An air cylinder's open end needs a removable cover that also holds the rod's bush and seal. Take the plane that the piston's buffer strikes as zero, positive outward.

The body's bore is 40 mm, opening in a 30° cone at 1.9 mm to a 40.4 mm seat. A retaining ring bears at 7.95 mm; squeezed for fitting, it leaves 27.4 mm diameter clear. The mounting plane is at 13.5 mm; stay behind it. An air hole opens into the bore's side from -1.1 to 1.7 mm.

The slit bush is 18 mm in diameter and 8 mm long, flush at zero, with a 0.3 mm barb on its last 0.85 mm. Outside it sits a rod seal for a 16.5 mm seat, 3.6 mm long, whose 13.6 mm wiper neck reaches 1 mm further. The static seal is a 37.5 x 1.5 mm O-ring.

Loads are 10 bar and repeated 3.8 kN blows outward. We build 5,000 a year.

Every working face is round and several must run true to each other, so I turn the cover from 6061-T6 bar, with the cone, O-ring groove and inner seats in one chucking, and anodise it.

The 40.35 mm rim stops on the body's cone. A 35 mm nose leaves a 2.5 mm gallery, so air from the side hole spreads round the piston. The O-ring groove's root is 38.1 mm, which squeezes the cord to 1.15 mm, or 23%.

Between that groove and the ring lies a 2.5 mm land that carries the blow. Bending puts an estimated 66 MPa of tension on the boss's root and 94 MPa of compression on the groove's rounded root. The 25 mm boss passes inside the ring and has a 2 mm radius at its root. It ends at 12.9 mm, behind the mounting plane.

Inside, an 18.8 x 1.1 mm groove catches the bush's barb. The seal's seat opens toward the nose and ends at a 1 mm wall with a 14 mm hole for the wiper. The bush closes the seat.

The part in FreeCAD (millimetres):

```python
"""Front cover. Z = 0 at the nose, which the front buffer meets"""

import math
import FreeCAD as App
import Part
from FreeCAD import Vector

BORE = 40
STROKE = 25
LENGTH = 55
PISTON_L = 9.5
BUFFER_PROUD = 1
FLOOR_Z = 5  # the rear wall takes the piston's strike on every return stroke
PISTON_Z = FLOOR_Z + BUFFER_PROUD
COVER_Z = PISTON_Z + PISTON_L + BUFFER_PROUD + STROKE
SEAT_D = 40.4  # H8; just enough over the bore to give the cover a cone to stop on
LEAD_ANGLE = 30  # of most cones that a seal or snap fit passes
CONE_Z = 43.4  # the cover's stop and the piston seal's lead-in
RING_GROOVE_W = 1.85
RING_MARGIN = 3.8
RING_GROOVE_Z = LENGTH - RING_MARGIN - RING_GROOVE_W
COVER_L = LENGTH - COVER_Z - 0.6  # its boss stays behind the mounting face, under pressure too
COVER_D = SEAT_D - 0.05  # h7, which makes the fit H8/e7
COVER_CONE_Z = CONE_Z - COVER_Z
COVER_LEAD = 0.4  # the cone runs on into the bore
RING_PLAY = 0.1  # leaves the ring 0.04 to 0.42 of room at the limits; the air holds the cover against it
COVER_FACE_Z = RING_GROOVE_Z - COVER_Z - RING_PLAY
NOSE_D = 35  # leaves an air gallery under the front port
BOSS_D, BOSS_R = 25, 2  # inside the 27.4 that the closed ring leaves clear
O_RING_CORD = 1.5
O_GROOVE_D, O_GROOVE_W, O_GROOVE_R = 38.1, 2.1, 0.3  # h8; squeezes the cord by 15 to 27% at the limits
O_GROOVE_LAND = 2.5  # carries the whole end load to the ring
O_GROOVE_Z = COVER_FACE_Z - O_GROOVE_LAND - O_GROOVE_W
BUSH_SEAT_D, BUSH_L = 18, 8  # seat H7, bush h7
BARB = 0.3
BARB_GROOVE_D, BARB_GROOVE_W = BUSH_SEAT_D + 2 * BARB + 0.2, 1.1
CUP_SEAT_D = 16.5  # H9
CUP_LIP_D, CUP_LIP_W = 14, 1  # the wall that the air presses the heel against
CUP_FLOOR_Z = COVER_L - CUP_LIP_W
CHAMFER = 0.3
LEAD = math.tan(math.radians(LEAD_ANGLE))


def half_section(points):
    """A closed outline of (radius, z) in the XZ plane, to be revolved about Z."""
    corners = [Vector(r, 0, z) for r, z in points]
    return Part.Face(Part.makePolygon(corners + corners[:1]))


def circles(shape, radius):
    return [e for e in shape.Edges
            if isinstance(e.Curve, Part.Circle) and math.isclose(e.Curve.Radius, radius, abs_tol=1e-6)]


rim, nose, boss, root = COVER_D / 2, NOSE_D / 2, BOSS_D / 2, O_GROOVE_D / 2
seat, cup, lip = BUSH_SEAT_D / 2, CUP_SEAT_D / 2, CUP_LIP_D / 2
step = COVER_CONE_Z - COVER_LEAD
cover = half_section([
    (seat + CHAMFER, 0), (nose - CHAMFER, 0), (nose, CHAMFER), (nose, step),
    (BORE / 2 - COVER_LEAD * LEAD, step), (rim, COVER_CONE_Z + (rim - BORE / 2) / LEAD),
    (rim, COVER_FACE_Z), (boss, COVER_FACE_Z), (boss, COVER_L - CHAMFER), (boss - CHAMFER, COVER_L),
    (lip + CHAMFER, COVER_L), (lip, COVER_L - CHAMFER), (lip, CUP_FLOOR_Z), (cup, CUP_FLOOR_Z),
    (cup, BUSH_L + CHAMFER), (cup + CHAMFER * LEAD, BUSH_L), (seat, BUSH_L), (seat, CHAMFER / LEAD),
]).revolve(Vector(0, 0, 0), Vector(0, 0, 1), 360)
# Radius at the boss's root
cover = cover.makeFillet(BOSS_R, [e for e in circles(cover, boss)
                                  if math.isclose(e.Curve.Center.z, COVER_FACE_Z, abs_tol=1e-6)])
# O-ring groove, with round roots
groove = half_section([
    (root, O_GROOVE_Z), (root + 2 * O_RING_CORD, O_GROOVE_Z),
    (root + 2 * O_RING_CORD, O_GROOVE_Z + O_GROOVE_W), (root, O_GROOVE_Z + O_GROOVE_W),
]).revolve(Vector(0, 0, 0), Vector(0, 0, 1), 360)
groove = groove.makeFillet(O_GROOVE_R, circles(groove, root))
cover = cover.cut(groove)
# Groove for the bush's barb
cover = cover.cut(Part.makeCylinder(BARB_GROOVE_D / 2, BARB_GROOVE_W, Vector(0, 0, BUSH_L - BARB_GROOVE_W)))

result = cover.removeSplitter()
Part.show(result)
```
